Where a funnel's steel tube enters a glass flask, the joint must hold full vacuum (0.098 MPa), and the steel must never touch the glass.

Datum is the neck's flat top face, which runs from 26.75 to 34 mm off the axis. The neck's bore is 52 mm. A 48 mm tube passes through it. The tube carries a steel flange of 70 mm diameter, with a small weld in the corner under it. Clamped up, the flange's underside should sit 2.5 mm above the datum. Three hand nuts supply about 1,200 N in all.

The part stays on the tube when the funnel is lifted off, and must find its own way into the neck again. It is wetted by water and ethanol at 5 to 80 °C. One per filter, 500 a year.

Two jobs, sealing and centring, go into one compression-moulded piece of silicone. It has to be soft, 40 Shore A, because hand nuts give only 1,200 N. Over the neck's face, about 1,380 mm², that is 0.87 MPa.

The sealing ring is 68 mm across and 3 mm thick, so closing to 2.5 mm squeezes it by 17%.

From it a lip reaches 8 mm down between tube and glass. Its outside is 0.1 to 0.2 mm smaller in radius than the neck's bore, and it tapers at the tip to lead in. The hole is 47.6 mm at the tip, slightly under the tube's 48, so the gasket grips the tube and lifts off with it. At the top the hole opens by 1.5 mm to clear the weld under the flange.

The part in OpenSCAD (millimetres):

```openscad
// Neck gasket. It hugs the stem, clear of the flange's weld; its lip centres the stem in the glass.

$fn = 96;

STEM_D = 48;
NECK_R = 30;
GLASS_WALL = 4;
GASKET_D = 68;
GASKET_T = 3;

GASKET_LIP = [
    [STEM_D / 2 + 1, -8],
    [NECK_R - GLASS_WALL - 0.2, -5],
    [NECK_R - GLASS_WALL - 0.1, 0]
];

bore = STEM_D / 2;

rotate_extrude()
    polygon(concat(GASKET_LIP, [
        [GASKET_D / 2, 0],
        [GASKET_D / 2, GASKET_T],
        [bore + 1.5, GASKET_T],
        [bore, GASKET_T - 1.5],
        [bore - 0.2, GASKET_LIP[0][1]]
    ]));
```
